Design the larger gear of a 1.8:1 pair in a robot's wrist. Its partner has 50 teeth of module 2 and lies 140 mm away; its own shaft is 35.01 mm across and 23 mm inside, with a 6 × 6 mm key that stands 3 mm out of it, and ends 20 mm outside a ball bearing, whose inner ring is 41 mm across. A fixed flange with a 51 mm hole stands 4 mm out round that bearing and its screw heads 0.75 mm further, another gear turns 22 mm out from the bearing, and the housing's wall has a radius of 95 mm. The gear carries up to 41 N m at about 1,000 rpm, in grease, and holds the bearing's inner ring in place. Quantity: 3,000 a year.

For 140 mm between centres the gear needs 90 teeth, which makes it 184 mm across and leaves 3 mm to the housing's wall.

Of the 20 mm of shaft, 14 mm are teeth and 6 mm a boss. The boss is 44 mm across, so it passes through the flange's hole and bears on the inner ring. It holds the gear's face 2 mm off the flange and 1.25 mm off its screw heads, and the next gear is 2 mm away on the other side.

Tooth force is 41 / 0.09 = 456 N, or some 37 MPa of bending, so the narrow face is enough. Case-hardened 16MnCr5 keeps the flanks from wearing, which would show as play at the tool.

Under the teeth, the bore is ground to 34.97 mm after hardening. Shrunk on the 35.01 mm shaft, it grips with 0.04 mm, and the key carries the torque.

The boss is too weak for that grip: the keyway leaves only 1.2 mm of it. A bore of 34.97 mm throughout would press on the boss with some 34 MPa, which pulls this strip with 34 × 17.5 / 1.2 = 496 MPa, and with more at the keyway's corners. So the bore is opened to 35.2 mm over the boss's 6 mm, and only the 14 mm under the teeth grip. So thin a strip would also harden nearly right through, and could crack, so the boss is masked with paint during carburising and stays tough.

CAD program (CadQuery, mm):

```python
"""J6 cheek gear, from its outer face at the shaft's end; +z runs in to the bearing."""

import math
import cadquery as cq


def polar(radius, angle):
    return radius * math.cos(math.radians(angle)), radius * math.sin(math.radians(angle))


LEAD_IN = 0.5
TIGHT = 0.03
MODULE, BACKLASH = 2, 0.12
CHEEK_GEAR = 90
CHEEK_WIDTH = 14
QUILL_GEAR_Y = -79
QUILL_D = 35
KEY_6 = (6, 6)  # width, height
WRIST_FLOOR_Y = -73


def flank(teeth, radius, module=MODULE):
    """Half the angle that a 20 degree involute tooth spans at a radius."""
    pitch_r = module * teeth / 2
    base = pitch_r * math.cos(math.radians(20))
    involute = lambda r: math.tan(a := math.acos(min(base / r, 1))) - a
    return math.degrees((math.pi * module / 2 - BACKLASH) / (2 * pitch_r) + involute(pitch_r) - involute(radius))


def hobbed(teeth, width):
    """A spur gear blank about Z, the first tooth on +x."""
    radii = [MODULE * (teeth / 2 + k) for k in (-1.25, 0, 1)]
    profile = cq.Workplane("XY")
    for k in range(teeth):
        rise, fall = ([polar(r, k * 360 / teeth + way * flank(teeth, r)) for r in radii] for way in (-1, 1))
        root, mid, tip = rise
        profile = profile.lineTo(*root) if k else profile.moveTo(*root)
        profile = profile.threePointArc(mid, tip)
        root, mid, tip = fall
        profile = profile.lineTo(*tip).threePointArc(mid, root)
    return profile.close().extrude(width)


teeth = CHEEK_GEAR
shaft = QUILL_D
width = CHEEK_WIDTH
key_width, key_height = KEY_6
boss = WRIST_FLOOR_Y - QUILL_GEAR_Y
fit = TIGHT

bore = shaft - fit
relief = shaft + 0.2  # the boss is thin over the keyway, so it clears the shaft, and is masked during carburising

gear = (
    hobbed(teeth, width)
    .faces(">Z").workplane(origin=(0, 0, 0))
    .circle((shaft + key_height + 3) / 2).extrude(boss)
    .faces(">Z").workplane(origin=(0, 0, 0))
    .cboreHole(bore, relief, boss)
)

# lead-ins on the boss and at both ends of the bore
gear = gear.faces(">Z").edges().chamfer(LEAD_IN)
gear = gear.faces("<Z").edges(cq.selectors.NearestToPointSelector((0, 0, 0))).chamfer(LEAD_IN)

# keyway
reach = shaft / 2 + key_height / 2 + 0.3
keyway = cq.Workplane("XY").box(reach, key_width, width + boss, centered=(False, True, False))

result = gear.cut(keyway)
```
